Inside each flank of a carrier's removable body, a bracket holds a rubber ring that slides down over a fixed upright pin. The pin's axis is 22.5 mm from the flank's inner face. The ring is a standard grommet for an 18 mm hole in 1.5 mm sheet, with 23 mm flanges. The sheet that holds it must lie level, its underside 12 mm above the flank's lower edge and 10 mm above the frame's base plate. The bracket guides the body during the last 170 mm of lowering and afterwards stops its skirt from swinging, with pushes of about 100 N. It is welded to the flank and coated with it. Nothing may show below the body. 240 a year, for both flanks.

The grommet sets the sheet at 1.5 mm, so this becomes a small angle of DC01: a level plate with the 18 mm hole, and one leg for the weld. It is laser-cut and folded once.

The leg goes up, 20 mm high. Folded down, it would hang some 7 mm below the body's edge and show. Its outer face stands 22.5 mm from the hole's axis, so when it lies flat on the flank the ring is in line with the pin.

The plate is 32 mm wide and leaves 7 mm of sheet round the hole. The grommet's flange ends 8 mm before the bend begins, so it seats flat. Pushes run in the plane of the plate, where thin sheet is stiff.

The piece is symmetrical across its width, so half a turn makes it fit the other flank.

CAD program (build123d, mm):

```python
"""Pilot lug. On the pin's axis, with its underside at z = 0; the leg at +x is welded to the side wall."""

from build123d import *

HALF_W = 265
SHEET, SHEET_R = 1.5, 1.5
PIN_X = 241
LUG_W = 32
LUG_LEG = 20
LUG_HOLE = 18


def folded(plane, thickness, radius, *corners):
    """The section of a bent sheet, from the corners of its middle line."""
    with BuildSketch(plane) as section:
        with BuildLine():
            FilletPolyline(*corners, radius=radius + thickness / 2)
        trace(line_width=thickness)
    return section.sketch


leg = HALF_W - PIN_X - 1.5 * SHEET
with BuildPart() as lug:
    extrude(folded(Plane.XZ, SHEET, SHEET_R, (-LUG_W / 2, SHEET / 2), (leg, SHEET / 2), (leg, LUG_LEG)), LUG_W / 2, both=True)
    Hole(LUG_HOLE / 2)

result = lug.part
```
